Hot R-410A gas goes through this line from a chiller's compressor, which sways on rubber feet at 47.5 turns a second, to a fixed condenser; the high side is rated to 42 bar, and 400 lines are needed a year. From the line's end in the condenser, with x to the cabinet's front, y out of the condenser's tube and z up, the other end stands upright in the compressor's stub at (137, -219, -151) mm; both sockets are of 7.1 mm bore, take 6 mm of the line and must never leak. A bypass tee at (41, -129, -100) and a pressure switch at (41, -19, -100) are joined on from above and need gas from the line, which must pass between the condenser's side plate, ending at x = 27, and a cable ladder that begins at x = 52.

A short, direct pipe between a swaying compressor and a fixed condenser would strain its joints at every sway. I give the line a hanging loop, with two legs 150 mm long and 50 mm apart, that flexes instead. By my estimate its first natural frequency is 54 Hz or more, above the compressor's 47.5; this must be tried on the first machine.

It is copper tube of 7 x 0.5 mm, which slips into both sockets with 0.1 mm play and brazes easily. At 42 bar the wall sees 4.2 x 7 / (2 x 0.5) = 29 MPa.

All eight bends are 90° on one radius of 15 mm, so one bending tool makes the whole line. It drops through the gap at x = 41, 10.5 mm from the side plate and 7.5 from the ladder.

From there a level run leads back toward the compressor. Two 3 mm holes in its upper wall feed the pressure switch and the bypass tee, whose saddles sit on straight tube.

The model, in build123d:

```python
"""Discharge line."""

from math import cos, radians, tan
from build123d import *

TUBE_PITCH = 25
TUBES = 36
LINE_D, LINE_WALL, LINE_BEND, SOCKET = 7, 0.5, 15, 6
CONDENSER_X = -338
CONDENSER_Z = 96
CHEEK_Y = (-180, 130)
TUBE_END_Y = CHEEK_Y[1] + 10
ROW_OFFSET = TUBE_PITCH * cos(radians(30)) / 2
TUBE_AT = [(CONDENSER_X - ROW_OFFSET * (-1) ** k, CONDENSER_Z + TUBE_PITCH * (k + 0.5) / 2) for k in range(TUBES)]
COMPRESSOR_AT = (-190, -85)
STUB_Z = 395
TANK_Y = -65
COIL_R = 70
COIL_PITCH = 20
COIL_TURNS = 9.5
COIL_X = 130
COIL_INLET = (COIL_X + COIL_PITCH * COIL_TURNS, TANK_Y + COIL_R)
CUT = Mode.SUBTRACT


def boss(d, span, at=((0, 0),), on=Plane.XY, mode=Mode.ADD):
    with BuildSketch(on.offset(span[0])) as sketch:
        with Locations(*at):
            Circle(d / 2)
    extrude(sketch.sketch, span[1] - span[0], dir=on.z_dir, mode=mode)


def bore(d, span, at=((0, 0),), on=Plane.XY):
    boss(d, span, at, on, CUT)


def rounded(points, radii):
    """Lines through the points, with an arc at each corner."""
    points = [Vector(p) for p in points]
    edges, here = [], points[0]
    for before, corner, after, r in zip(points, points[1:], points[2:], radii):
        come, go = (corner - before).normalized(), (after - corner).normalized()
        half = radians(come.get_angle(go)) / 2
        start, end = corner - come * r * tan(half), corner + go * r * tan(half)
        if (start - here).length > 1e-6:
            edges.append(Edge.make_line(here, start))
        if r:
            edges.append(Edge.make_three_point_arc(start, corner + (go - come).normalized() * r * (1 / cos(half) - 1), end))
        here = end
    return edges + [Edge.make_line(here, points[-1])]


def tube(edges, d, wall=0):
    """Tube or wire along a path."""
    with BuildSketch(Plane(edges[0] @ 0, z_dir=edges[0] % 0)) as section:
        Circle(d / 2)
        if wall:
            Circle(d / 2 - wall, mode=CUT)
    sweep(section.sketch, Wire(edges))


def bent(points, r):
    return rounded(points, [r] * (len(points) - 2))


(INLET_X, INLET_Z), (OUTLET_X, OUTLET_Z) = TUBE_AT[-1], TUBE_AT[0]
LINE_X = -286
LINE_Y = 178
DISCHARGE_Z = 440
LOOP_Z = 290
DISCHARGE_LOOP_Y = -35
DISCHARGE_LINE = [(INLET_X, TUBE_END_Y - SOCKET, INLET_Z), (INLET_X, LINE_Y, INLET_Z), (LINE_X, LINE_Y, INLET_Z), (LINE_X, LINE_Y, DISCHARGE_Z),
                  (LINE_X, DISCHARGE_LOOP_Y, DISCHARGE_Z), (LINE_X, DISCHARGE_LOOP_Y, LOOP_Z), (LINE_X, COMPRESSOR_AT[1], LOOP_Z),
                  (LINE_X, COMPRESSOR_AT[1], DISCHARGE_Z), (*COMPRESSOR_AT, DISCHARGE_Z), (*COMPRESSOR_AT, STUB_Z - SOCKET)]
PRESSURE_TAP = Plane((LINE_X, 115, DISCHARGE_Z), (0, 1, 0), (0, 0, 1))
TAP_D = 3
BYPASS_TAP = Plane((LINE_X, COIL_INLET[1], DISCHARGE_Z), (0, 1, 0), (0, 0, 1))


def from_start(points):
    return [Vector(p) - Vector(points[0]) for p in points]


def tapping(tap, line):
    return Plane(tap.origin - Vector(line[0]), tap.x_dir, tap.z_dir)


with BuildPart() as piece:
    tube(bent(from_start(DISCHARGE_LINE), LINE_BEND), LINE_D, LINE_WALL)
    for tap in (PRESSURE_TAP, BYPASS_TAP):
        bore(TAP_D, (0, LINE_D), on=tapping(tap, DISCHARGE_LINE))

result = piece.part
```
